- Holds a servo's lead where it leaves the case, so that tugs and bending don't reach the solder joints.
- Datum: the case's outer end face and the floor of its notch.
- Notch: 5.6 mm wide, 3.2 mm high, in a 1.4 mm wall. It is open at the top, and the flat edge of the next case section closes it.
- Lead: three cores of 1.3 mm side by side, joined by a thin web; axis 1.55 mm above the notch's floor.
- Inside, a circuit board begins 2.75 mm from the outer face.
- Meets gear grease, dust and warmth to about 65 °C.
- 10,000 a year, fitted by hand without glue.

The notch closes when the case is screwed together, so a soft sleeve can be gripped by the case itself. I mould it in nitrile rubber, which stands grease. A side core forms the passage, shaped to the three cores and their web.

In the notch the sleeve is 5.9 × 3.5 mm, 0.15 mm oversize on each side. That squeezes its roughly 1 mm side walls by 15% onto the lead. How hard a tug it holds must be tested.

Two flanges, each 0.8 mm thick, lap the wall by 0.8 mm all round and stop the sleeve from being pulled through. The inner one ends 2.3 mm from the outer face, clear of the board. Outside, a tapered tail 3.5 mm long spreads the bend, so the cores don't kink at the case's edge.

CAD program (CadQuery, mm):

```python
"""Strain relief."""

import cadquery as cq

BAND_Z0 = 6.5
BOTTOM_WALL = 1.4
BOARD_Z = 3.2
BOARD_T = 1.0
NOTCH_W, NOTCH_Z, RELIEF_FLANGE, RELIEF_TAIL = 5.6, 3.3, 0.8, 3.5
RELIEF_SQUEEZE, CORE_WEB = 0.15, 0.5  # 15% of the sleeve's wall; the web that joins the cores
CORE_D = 1.3
BOARD_TOP = BOARD_Z + BOARD_T
LEAD_Z = BOARD_TOP + CORE_D / 2


def lead_passage():
    """The section of the flat lead: three cores and their web."""
    return (
        cq.Sketch()
        .rect(2 * CORE_D, CORE_WEB)
        .push([(-CORE_D, 0), (0, 0), (CORE_D, 0)])
        .circle(CORE_D / 2)
        .reset()
        .clean()
    )


def make_strain_relief():
    """Rubber sleeve that the notch and the next case section squeeze onto the lead; two flanges lap the wall all round. y = 0 is the case's outer end face, with +y outward; z = 0 is the case's underside, 3.3 below the notch's floor."""
    high, mid = BAND_Z0 - NOTCH_Z, (BAND_Z0 + NOTCH_Z) / 2
    sleeve = cq.Workplane("XY", origin=(0, -BOTTOM_WALL / 2, mid)).box(
        NOTCH_W + 2 * RELIEF_SQUEEZE, BOTTOM_WALL + 0.2, high + 2 * RELIEF_SQUEEZE
    )
    flanges = (
        cq.Workplane("XY", origin=(0, 0, mid))
        .pushPoints([(0, RELIEF_FLANGE / 2), (0, -BOTTOM_WALL - 0.1 - RELIEF_FLANGE / 2)])
        .box(NOTCH_W + 2 * RELIEF_FLANGE, RELIEF_FLANGE, high + 2 * RELIEF_FLANGE)
    )
    tail = (
        cq.Workplane("ZX", origin=(0, RELIEF_FLANGE, LEAD_Z))
        .placeSketch(cq.Sketch().rect(high, NOTCH_W + 0.4).vertices().fillet(1).reset())
        .extrude(RELIEF_TAIL, taper=2)
    )
    lead = (
        cq.Workplane("XZ", origin=(0, 0, LEAD_Z))
        .placeSketch(lead_passage())
        .extrude(2 * RELIEF_TAIL, both=True)
    )
    return sleeve.union(flanges).union(tail).cut(lead)


result = make_strain_relief()
```
